This is the visible left face of the instrument console in a toy rover's cabin, and it sets the silhouette that the plates behind it follow. The console is threaded on a flat crosswise bar, 2 mm fore and aft by 3.5 mm high; take the bar's centre as datum. A decorative stalk with a round end 8.6 mm across lies against the outer face, centred on the bar. A crosswise pin of 2.5 mm diameter passes 0.5 mm ahead of the datum and 8.45 mm above it, and must stay clear. Seat cushions and foot board reach up to 10.7 mm below the datum; the seat backs rise past it, but about 27 mm behind. Nothing else steadies the plate, so it must grip the bar by itself, without glue. Make 30,000 a year, with instrument detail on the outside.

A flat face with fine detail suits 2 mm plywood, cut and engraved by laser. The engraving is 0.3 mm wide and deep and draws panels, dials and vents on the outer face.

The outline is 24.5 mm long and 20 mm high. Its rear part is low, with its top 3.75 mm above the datum, so the pin passes 3.4 mm over it. The front part rises to 14.75 mm as a sloping instrument head. The lower edge is 5.25 mm below the datum and clears the seats by about 5.5 mm.

The slot for the bar has a waist. Its ends are 2.12 mm wide, so the bar enters easily, and its middle narrows to 1.92 mm and crushes on the bar's faces. In height it is 0.05 mm tight. There is 2 mm of wood above the slot and 3.5 mm below its rear, but only 1.7 mm between its lower front corner and the sloping edge.

CAD program (FreeCAD, mm):

```python
"""Left console cheek.

The bar's centre is at X = -55, Y = 21.25. The front looks toward -X, Y is up, and the engraved outer face is at Z = 2.
"""

import FreeCAD as App
import Part
from FreeCAD import Vector
from math import atan2, degrees, dist

PLY = 2.0  # bodywork
FIT = 0.05  # between two cut edges: a tenon is tight along its mortise only; proved on each batch of sheet
RELIEF = 0.12  # sheet varies, so a slot is this much wider than the sheet in it
GRIP = 0.08
LINE_WIDTH, LINE_DEPTH = 0.3, 0.3  # engraved in two passes
CONSOLE = [(45.5, 16), (55.5, 16), (59, 20.5), (66, 20.5), (70, 25), (70, 32.5), (65.5, 36), (63.5, 35), (60.5, 25), (45.5, 25)]
ARM_X = 54
ARM_BAR = (19.5, 23)


def bearing(a, b):
    return degrees(atan2(b[1] - a[1], b[0] - a[0]))


def waisted_mortise(x0, y0, x1, y1):
    """For a piece that nothing else steadies: the middle of its long sides crushes on the sheet as well."""
    w, h = (x1 - x0) / 2, (y1 - y0) / 2
    face = outline(about_x(about_y([(w - GRIP / 2, h / 3), (w + RELIEF / 2, h - FIT / 2)])))
    return face.translated(Vector((x0 + x1) / 2, (y0 + y1) / 2, 0))


def outline(points):
    """A polygon."""
    return Part.Face(Part.makePolygon([Vector(x, y, 0) for x, y in points + points[:1]]))


def link(a, b, width):
    bar = Part.makeBox(dist(a, b), width, LINE_DEPTH)
    bar.translate(Vector(0, -width / 2, 0))
    bar.rotate(Vector(0, 0, 0), Vector(0, 0, 1), bearing(a, b))
    bar.translate(Vector(a[0], a[1], PLY - LINE_DEPTH))
    return bar


def ring(at, r):
    base = Vector(at[0], at[1], PLY - LINE_DEPTH)
    outer = Part.makeCylinder(r + LINE_WIDTH / 2, LINE_DEPTH, base)
    return outer.cut(Part.makeCylinder(r - LINE_WIDTH / 2, LINE_DEPTH, base))


def about_x(half):
    return half + [(x, -y) for x, y in reversed(half)]


def about_y(half):
    return half + [(-x, y) for x, y in reversed(half)]


LINES = [(46, 17, 55, 17), (55, 17, 58.5, 21.5), (58.5, 21.5, 65.5, 21.5), (65.5, 21.5, 69, 25.4), (69, 25.4, 69, 32), (69, 32, 65, 35),
         (49.5, 17, 49.5, 24.5), (46, 19.5, 53.5, 19.5), (46, 20.6, 49.5, 20.6), (47.5, 23, 0.7), (54.3, 18.3, 0.6),
         *[(62 + 0.7 * k, 25.5 + 2.4 * k, 65.5 + 0.7 * k, 24 + 2.4 * k) for k in range(4)]]


def grooves():
    cuts = []
    for line in LINES:
        if len(line) == 4:
            cuts.append(link(line[:2], line[2:], LINE_WIDTH))
        else:
            cuts.append(ring(line[:2], line[2]))
    return cuts[0].multiFuse(cuts[1:]).removeSplitter()


def arm_mortise():
    return waisted_mortise(ARM_X, ARM_BAR[0], ARM_X + PLY, ARM_BAR[1])


def make_console_layer():
    up = Vector(0, 0, PLY)
    return outline(CONSOLE).extrude(up).cut(arm_mortise().extrude(up))


def make_right_console_cheek():
    blank = make_console_layer()
    return blank.cut(grooves()).removeSplitter()


part = make_right_console_cheek()

result = part.mirror(Vector(0, 0, 0), Vector(1, 0, 0))
Part.show(result)
```
